Design the rear housing of a servo motor: it carries the rear bearing, encoder and connectors. Datum: the front joint face, z = 0, z rearward, x right seen from behind, y up from the shaft.

In front: a 50 H7 bore; M3 threads on a 55 mm circle at 45°; a 2.5 mm dowel at x 12.5, y −24.8, standing out 5.5 mm; a winding that ends at z −5.5 and leaves a 32 mm opening back from z −12. The bearing, 26 x 8, ends at z = 0 and takes 44 N radially, 120 N rearward. Two sockets, 4 x 12.4 and 4 x 7, reach z = 4.2 at radius 18.75, at 52.5° and 135°.

Behind: the 36 mm encoder's plate on M2.5 screws at x ±20.7, z 18, with two 4.5 mm screw heads at y ±14 that reach forward to z 15.5; a cover at z 29 with M3 screws at x ±22.2, y ±10.

On top, at y 28: two connectors at x ±14, z 14.3, each with four M2.5 screws on a 19.8 mm square.

Earth one lead here. Loose leads mustn't reach the shaft. Keep dust out. 6,000 a year.

One die casting in A380 takes all these neighbours, so they are placed from one piece. Spigot and bearing seat are turned in one chucking, which keeps the bearing true to the housing bore.

A wall 3.5 to 4 mm thick crosses the casting. The bearing sits in a boss that reaches 11.3 mm forward into the winding's opening. At its end it is 30.6 mm across and clears the 32 mm opening by 0.7 mm a side; draft takes some of that toward the wall. The bearing's rearward push goes into a shoulder, and a groove takes the circlip that holds its other face.

Windows of 5.1 x 14 and 5.1 x 8.6 mm let the sockets through with at least 0.55 mm all round.

Behind the wall, a cast collar of 26 mm stands round the shaft and ends 0.8 mm short of the encoder's plate, so slack leads stay outside it. The earth terminal gets a raised pad, milled bare. The top is milled flat at 28 mm for the connectors, with two 15 mm holes for their leads.

The model, in CadQuery:

```python
"""Rear housing."""

from math import cos, radians, sin, tan
import cadquery as cq

FRAME = 55
STOCK = 0.5  # machining stock on the die castings
OUTER_DRAFT, INNER_DRAFT = 1, 2.5
LEAD_IN = 0.5
SPIGOT_H, SPIGOT_PLAY = 5, 0.03
GLAND_W = 2
GLAND_DEPTH = 1.15
GLAND_FROM = 1.5
SCREW_PCD = 55
M3 = 3
M3_CLEAR = 3.4
M3_CORE = 2.5
M25 = 2.5
M25_CORE = 2.05
DRILL_POINT = 118
FLANGE_T = 9
REAR_BEARING = (10, 26, 8, 15.1)
BORE_CLIP_GROOVE = 27.2
BORE_CLIP_SLOT = 1.3
HOUSING_L = 93
DOWEL_D, DOWEL_L, DOWEL_IN, DOWEL_XY = 2.5, 12, 6.5, (12.5, -24.8)
DOWEL_PLAY = 0.2
STATOR_D = 50
REAR_AT = FLANGE_T + HOUSING_L
REAR_L, REAR_R, PAD_R, PAD_Y = 29, 4, 1, 28
WALL_T, REAR_BOSS_D, REAR_BOSS_H, SHOULDER_D, REAR_POCKET_D = 3.5, 30.6, 11.3, 21, 45  # bearing wall
ROOM_W, ROOM_R, ROOM_DRAFT = 46.8, 4, 2  # encoder room at its mouth
WINDOW_PLAY, WINDOW_END_PLAY, WINDOW_R, WINDOW_DRAFT = 0.55, 0.8, 1.5, 4  # the stator's two sockets reach through the wall
COVER_SCREW_X, COVER_SCREW_Y, COVER_BOSS_R = 22.2, 10, 3
PLATE_SCREW_X, PLATE_BOSS_R, PLATE_AT = 20.7, 2.5, 120
GUARD_D, GUARD_BORE, GUARD_GAP = 26, 21.6, 0.8  # a collar from the bearing wall to the spring plate keeps the leads off the shaft
GUARD_NOTCH_W, GUARD_NOTCH_H = 5.6, 2.5  # the heads of the encoder's two screws stand in its notches
SPOT_FACE_D, SCREW_SEAT_Z = 6.35, 3.2
EARTH_XY = (12, -16)
EARTH_PAD_D = 7
EARTH_Z = 6
LEAD_HOLE_D, ROOF_RIB_W, ROOF_RIB_Y = 15, 13, 21
COVER_THREAD, COVER_DRILL, PLATE_THREAD, PLATE_DRILL, FOOT_THREAD, FOOT_DRILL = 7.5, 9, 6.5, 7.5, 4.5, 5.2
RECESS_W, RECESS_R, RECESS_H = 52.7, 4.5, 0.8  # the gasket lies in it, and the cover seats on the rim round it
SWITCH_ANGLE = 135
SOCKET_R = 18.75
SOCKET_W = 4
PHASE_SOCKET, SWITCH_SOCKET = (52.5, 12.4, 3, 4.2), (SWITCH_ANGLE, 7, 2, 2.5)  # angle, length, ways and their pitch
ENCODER_SCREW_Y = 14
SWIVEL_AT = 116.3
SWIVEL_GAP = 28
FOOT_HOLES = 19.8


def polar(radius, angle):
    return radius * cos(radians(angle)), radius * sin(radians(angle))


def lean(height, draft):
    return height * tan(radians(draft))


def socket_place(socket, z=0):
    """The middle of a socket on the stator, with x pointing away from the motor's axis."""
    return cq.Plane(origin=(*polar(SOCKET_R, socket[0]), z), xDir=(*polar(1, socket[0]), 0), normal=(0, 0, 1))


REAR_SCREWS = [polar(SCREW_PCD / 2, 45 + 90 * k) for k in range(4)]
COVER_SCREWS = [(i * COVER_SCREW_X, i * j * COVER_SCREW_Y) for i in (1, -1) for j in (-1, 1)]
PLATE_SCREWS = [(i * PLATE_SCREW_X, 0) for i in (1, -1)]
ENCODER_SCREWS = [(0, j * ENCODER_SCREW_Y) for j in (1, -1)]
SWIVELS = [(i * SWIVEL_GAP / 2, SWIVEL_AT - REAR_AT) for i in (1, -1)]  # x and z on the pad: power, feedback
FOOT_SCREWS = [(x + i * FOOT_HOLES / 2, z + j * FOOT_HOLES / 2) for x, z in SWIVELS for i in (1, -1) for j in (-1, 1)]


def outline(points, radii):
    """A closed sketch through points; radii rounds the corners of those numbers."""
    sketch = cq.Sketch().face(cq.Wire.makePolygon([cq.Vector(*p) for p in points], close=True))
    for k, radius in radii.items():
        corner = cq.selectors.NearestToPointSelector((*points[k], 0))
        sketch = sketch.vertices(corner).fillet(radius).reset()
    return sketch


def rounded_rect(width, height, radius):
    return cq.Sketch().rect(width, height).vertices().fillet(radius).reset()


def drilled(core, depth, major=0, thread=0):
    """The room of a blind hole down from z = 0, with the drill's point and, if tapped, the thread at its major diameter."""
    tip = depth + core / 2 / tan(radians(DRILL_POINT / 2))
    mouth = [(major / 2, 0), (major / 2, -thread), (core / 2, -thread)] if major else [(core / 2, 0)]
    section = [(0, 0), *mouth, (core / 2, -depth), (0, -tip)]
    return cq.Workplane("XZ").polyline(section).close().revolve(360, (0, 0, 0), (0, 1, 0))


def spigot_profile(bore):
    """Radius and height of a spigot for that bore, from its root to its end, with the O-ring groove."""
    r, root = (bore - SPIGOT_PLAY) / 2, bore / 2 - GLAND_DEPTH
    return [(r, 0), (r, GLAND_FROM), (root, GLAND_FROM), (root, GLAND_FROM + GLAND_W), (r, GLAND_FROM + GLAND_W), (r, SPIGOT_H - 0.7), (r - 0.4, SPIGOT_H)]


REAR_SEAT_R = REAR_BEARING[1] / 2
CLIP_Z = -REAR_BEARING[2] - BORE_CLIP_SLOT
REAR_SEAT_PROFILE = [(REAR_SEAT_R + LEAD_IN, -REAR_BOSS_H), (REAR_SEAT_R, LEAD_IN - REAR_BOSS_H), (REAR_SEAT_R, 0), (SHOULDER_D / 2, 0)]
PLATE_Z = PLATE_AT - REAR_AT


def shaft_guard():
    """The collar round the shaft in the encoder room, as cast."""
    top = PLATE_Z - GUARD_GAP
    inner, outer = GUARD_BORE / 2, GUARD_D / 2
    root = outer + lean(top - WALL_T, 1.5)
    section = [(inner, WALL_T), (inner + lean(top - WALL_T, INNER_DRAFT), top), (outer, top), (root, WALL_T), (root + 1, WALL_T), (root + 1, WALL_T - 1), (inner, WALL_T - 1)]
    guard = (
        cq.Workplane("XZ")
        .placeSketch(outline(section, {1: 0.4, 2: 0.4, 3: 0.8}))
        .revolve(360, (0, 0, 0), (0, 1, 0))
    )
    notches = (
        cq.Workplane("XY", origin=(0, 0, top - GUARD_NOTCH_H))
        .pushPoints(ENCODER_SCREWS)
        .rect(GUARD_NOTCH_W, 2 * GUARD_NOTCH_W)
        .extrude(GUARD_NOTCH_H, taper=-WINDOW_DRAFT)
    )
    return guard.cut(notches)


def rear_casting():
    """The rear housing as it leaves the die, parted at its joint face."""
    parting, mouth, spigot_end, boss_end = -STOCK, REAR_L + STOCK, -SPIGOT_H - STOCK, -REAR_BOSS_H - STOCK
    h, depth, seat_r = FRAME / 2, mouth - WALL_T, REAR_SEAT_R - STOCK + 0.2
    top = PAD_Y + 0.3 + lean(mouth - parting, OUTER_DRAFT)
    square = outline([(h, -h), (h, top), (-h, top), (-h, -h)], {0: REAR_R, 1: PAD_R + 0.8, 2: PAD_R + 0.8, 3: REAR_R})
    casting = (
        cq.Workplane("XY", origin=(0, 0, parting))
        .placeSketch(square)
        .extrude(mouth - parting, taper=OUTER_DRAFT)
    )
    room = (
        cq.Workplane(cq.Plane(origin=(0, 0, mouth), xDir=(1, 0, 0), normal=(0, 0, -1)))
        .placeSketch(rounded_rect(ROOM_W, ROOM_W, ROOM_R))
        .extrude(depth, taper=ROOM_DRAFT)
        .faces("<Z")
        .edges()
        .fillet(0.3)
    )
    casting = casting.cut(room)

    for x, y in COVER_SCREWS:
        casting = casting.union(
            cq.Solid.makeCone(COVER_BOSS_R + lean(depth, 1.5), COVER_BOSS_R, depth, cq.Vector(x, y, WALL_T))
        )
    for x, y in PLATE_SCREWS:
        casting = casting.union(
            cq.Solid.makeCone(
                PLATE_BOSS_R + 1 + lean(PLATE_Z - WALL_T, 1.5),
                PLATE_BOSS_R + 1,
                PLATE_Z + STOCK - WALL_T,
                cq.Vector(x + (1 if x > 0 else -1), y, WALL_T),
            )
        )
    earth_h = EARTH_Z + STOCK - WALL_T
    casting = casting.union(
        cq.Solid.makeCone(EARTH_PAD_D / 2 + lean(earth_h, WINDOW_DRAFT), EARTH_PAD_D / 2, earth_h, cq.Vector(*EARTH_XY, WALL_T))
    )
    casting = casting.union(shaft_guard())

    # a rib keeps the inner connector screws out of the room
    rib = (
        cq.Workplane("XY", origin=(0, ROOF_RIB_Y + 4.4 / 2, WALL_T))
        .placeSketch(rounded_rect(ROOF_RIB_W, 4.4, 1.4))
        .extrude(depth, taper=OUTER_DRAFT)
    )
    casting = casting.union(rib)

    front = [(STATOR_D / 2 + STOCK + 0.1, 0), (STATOR_D / 2 + STOCK - 0.1, spigot_end), (REAR_POCKET_D / 2 + 0.2, spigot_end), (REAR_POCKET_D / 2, parting),
             (REAR_BOSS_D / 2 + lean(REAR_BOSS_H, INNER_DRAFT), parting), (REAR_BOSS_D / 2, boss_end), (seat_r, boss_end), (seat_r - lean(REAR_BOSS_H, INNER_DRAFT), 0)]
    casting = casting.union(  # spigot and bearing boss
        cq.Workplane("XZ")
        .placeSketch(outline(front, {3: 0.35, 4: 0.35}))
        .revolve(360, (0, 0, 0), (0, 1, 0))
    )

    casting = casting.cut(
        cq.Workplane("XY", origin=(0, 0, parting))
        .circle(SHOULDER_D / 2 - STOCK - 0.2)
        .extrude(WALL_T - parting, taper=-WINDOW_DRAFT)
    )
    for socket in (PHASE_SOCKET, SWITCH_SOCKET):
        window = rounded_rect(SOCKET_W + 2 * WINDOW_PLAY, socket[1] + 2 * WINDOW_END_PLAY, WINDOW_R)
        casting = casting.cut(
            cq.Workplane(socket_place(socket, parting))
            .placeSketch(window)
            .extrude(WALL_T - parting, taper=-WINDOW_DRAFT)
        )
    return casting


turned = [(SHOULDER_D / 2, REAR_L), (FRAME, REAR_L), (FRAME, 0), (STATOR_D / 2, 0), *[(r, -h) for r, h in spigot_profile(STATOR_D)],
          (REAR_BOSS_D / 2 + 3, -SPIGOT_H), (REAR_BOSS_D / 2 + 3, -REAR_BOSS_H), *REAR_SEAT_PROFILE]
housing = rear_casting().intersect(
    cq.Workplane("XZ").polyline(turned).close().revolve(360, (0, 0, 0), (0, 1, 0))
)
housing = housing.cut(
    cq.Workplane("XY", origin=(0, 0, CLIP_Z)).circle(BORE_CLIP_GROOVE / 2).extrude(BORE_CLIP_SLOT)
)

# the connector pad
housing = housing.cut(
    cq.Workplane("ZX", origin=(0, PAD_Y, 0)).rect(4 * FRAME, 4 * FRAME).extrude(FRAME)
)
housing = housing.cut(
    cq.Workplane("XZ", origin=(0, PAD_Y, 0))
    .pushPoints(SWIVELS)
    .circle(LEAD_HOLE_D / 2)
    .extrude(PAD_Y - ROOM_W / 2 + 2)
)

housing = housing.cut(
    cq.Workplane("XY", origin=(0, 0, PLATE_Z)).pushPoints(PLATE_SCREWS).circle(SPOT_FACE_D / 2).extrude(REAR_L)
)
for x, y in PLATE_SCREWS:
    housing = housing.cut(drilled(M25_CORE, PLATE_DRILL, M25, PLATE_THREAD).translate((x, y, PLATE_Z)))
for x, z in FOOT_SCREWS:
    housing = housing.cut(
        drilled(M25_CORE, FOOT_DRILL, M25, FOOT_THREAD)
        .rotate((0, 0, 0), (1, 0, 0), -90)
        .translate((x, PAD_Y, z))
    )

housing = housing.cut(
    cq.Workplane("XY", origin=(0, 0, REAR_L - RECESS_H))
    .placeSketch(rounded_rect(RECESS_W, RECESS_W, RECESS_R))
    .extrude(RECESS_H)
)
for x, y in COVER_SCREWS:
    housing = housing.cut(drilled(M3_CORE, COVER_DRILL, M3, COVER_THREAD).translate((x, y, REAR_L - RECESS_H)))

housing = housing.cut(
    cq.Workplane("XY", origin=(0, 0, SCREW_SEAT_Z)).pushPoints(REAR_SCREWS).circle(SPOT_FACE_D / 2).extrude(REAR_L)
)
housing = housing.cut(
    cq.Workplane("XY").pushPoints(REAR_SCREWS).circle(M3_CLEAR / 2).extrude(SCREW_SEAT_Z)
)

housing = housing.cut(
    cq.Workplane("XY", origin=(*EARTH_XY, EARTH_Z)).circle(EARTH_PAD_D / 2 + STOCK).extrude(2 * STOCK)
)
housing = housing.cut(
    cq.Workplane("XY", origin=(*EARTH_XY, -STOCK)).circle(M3 / 2).extrude(EARTH_Z + STOCK)
)

dowel_hole = drilled(DOWEL_D + DOWEL_PLAY, DOWEL_L - DOWEL_IN + 1)
lead_in = drilled(M3_CLEAR, LEAD_IN)
for tool in (dowel_hole, lead_in):
    housing = housing.cut(tool.rotate((0, 0, 0), (1, 0, 0), 180).translate((*DOWEL_XY, 0)))

result = housing
```
